- Leads a robot vacuum's exhaust air from the blower to the rear grille, and holds the loudspeaker that sounds through it.
- Datum: centre line x = 0 (right positive), wheel axle y = 0 (forward positive), floor z = 0.
- Blower nozzle: opening x = 17 to 37.8, z = 22.8 to 41.2, at y = -130. A foam ring with a 3 mm land, squeezed to 2.1 thick, seals it.
- Grille: its box opens forward at y = -150.3, x = ±40, z = 32.8 to 63.2. Its vents lie between z = 42 and 54.
- Speaker: Ø28, cone Ø24, mounted from the front.
- Two 1.4 mm charging leads pass from the grille forward.
- Nothing above z = 67. Encloses charging contacts: UL 94 V-0.
- 100,000 a year.

The nozzle sits low and to one side, the vents sit higher, and only 18 mm of depth lies between them. A straight tube would blow at the wall under the grille. I make a shallow box as wide as the grille, with a ramp in front of the nozzle that lifts the jet's floor from z = 22.8 to 34 at about 40°. The box lets the air spread over all the vents.

At the rear, a 3 mm spigot enters the grille with 0.15 mm of play, for bonding. At the front, a 3 mm land round the nozzle's opening carries the foam ring.

The speaker takes the free left half of the front wall, at x = -22, z = 48. A low ring locates it round a 24 mm hole. The charging leads go through two 1.6 mm holes, small enough to leak little.

V-0 PC-ABS meets the fire class. The mould parts at the seal's face and opens along the duct's depth, so no slides are needed.

The part in FreeCAD (millimetres):

```python
"""Exhaust duct."""

import math

import FreeCAD as App
import Part
from FreeCAD import Vector

THIN_WALL = 2.2
DRAFT, RIB_DRAFT = 1.0, 0.6
RIM = 65
GRILLE_HALF, GRILLE_SILL, GRILLE_BACK = 42, 31, -150.3
SQUEEZE = 0.3
GASKET_THICK = 3
BLOWER_BOTTOM = 21
BLOWER_TOP = 43
NOZZLE_X, NOZZLE_Y, VOLUTE_WALL, NOZZLE_LAND, CHARGE_HOLES = (17, 37.8), -130, 1.8, 3, [(30, 48), (30, 52)]
SPEAKER, SPEAKER_D, SPEAKER_CONE = (-22, 48), 28, 24  # x and z on the exhaust duct; it sounds through the grille
NOZZLE_Z, EXHAUST_Y = (BLOWER_BOTTOM + VOLUTE_WALL, BLOWER_TOP - VOLUTE_WALL), NOZZLE_Y - GASKET_THICK * (1 - SQUEEZE)


def disc(d, place, y0, y1, taper=DRAFT):
    """A round prism along y, d across at y0 and narrowing towards y1 by taper."""
    height = abs(y1 - y0)
    base = Vector(place[0], y0, place[1])
    way = Vector(0, 1 if y1 > y0 else -1, 0)
    if not taper:
        return Part.makeCylinder(d / 2, height, base, way)
    return Part.makeCone(d / 2, d / 2 - height * math.tan(math.radians(taper)), height, base, way)


def prism(bounds, y0, y1, taper=DRAFT):
    """The rectangle (x0, x1, z0, z1), true at y0, extruded to y1 and narrowing on the way by taper."""
    x0, x1, z0, z1 = bounds
    inset = abs(y1 - y0) * math.tan(math.radians(taper))
    ends = [(y0, x0, x1, z0, z1), (y1, x0 + inset, x1 - inset, z0 + inset, z1 - inset)]
    (ya, xa0, xa1, za0, za1), (yb, xb0, xb1, zb0, zb1) = sorted(ends)
    return Part.makeWedge(xa0, ya, za0, zb0, xb0, xa1, yb, za1, zb1, xb1)


def nozzle(grow=0):
    """The blower's outlet, seen along y."""
    return NOZZLE_X[0] - grow, NOZZLE_X[1] + grow, NOZZLE_Z[0] - grow, NOZZLE_Z[1] + grow


def chute(grow=0):
    """The ramp that lifts the blower's jet to the height of the grille; with grow, its walls."""
    low, high = NOZZLE_Z[0] - grow, NOZZLE_Z[1] + grow
    end = GRILLE_BACK + 2.4 - grow / 2
    corners = [
        (EXHAUST_Y, high + 1),
        (EXHAUST_Y, low - 1),
        (EXHAUST_Y - 1, low - 1),
        (end, GRILLE_SILL + 3 - grow),
        (end, high + 1),
    ]
    points = [Vector(0, y, z) for y, z in corners]
    side = Part.Face(Part.makePolygon(points + points[:1])).extrude(Vector(GRILLE_HALF + 5, 0, 0))
    return prism(nozzle(grow), EXHAUST_Y, GRILLE_BACK, RIB_DRAFT).common(side)


def make_exhaust_duct():
    """From the blower's nozzle to the grille, into which its spigot is bonded. Its depth runs along -y."""
    front, back = EXHAUST_Y, GRILLE_BACK

    def section(inset):
        return inset - GRILLE_HALF, GRILLE_HALF - inset, GRILLE_SILL - 0.2 + inset, RIM + 0.2 - inset

    part = prism(section(0.9), front, back, RIB_DRAFT)
    part = part.fuse(prism(section(2.15), back, back - 3))
    part = part.fuse(chute(NOZZLE_LAND)).removeSplitter()
    part = part.cut(prism(section(3.6), back - 3, front - THIN_WALL, RIB_DRAFT))
    part = part.cut(chute())

    # locates the speaker
    ring = disc(SPEAKER_D + 3.4, SPEAKER, front, front + 1.5).cut(
        disc(SPEAKER_D + 0.3, SPEAKER, front, front + 1.5, -DRAFT)
    )
    part = part.fuse(ring).removeSplitter()
    part = part.cut(disc(SPEAKER_CONE, SPEAKER, front, front - 3, -DRAFT))
    for place in CHARGE_HOLES:
        part = part.cut(disc(1.6, place, front, front - 3, 0))
    return part.removeSplitter()


result = make_exhaust_duct()
Part.show(result)
```
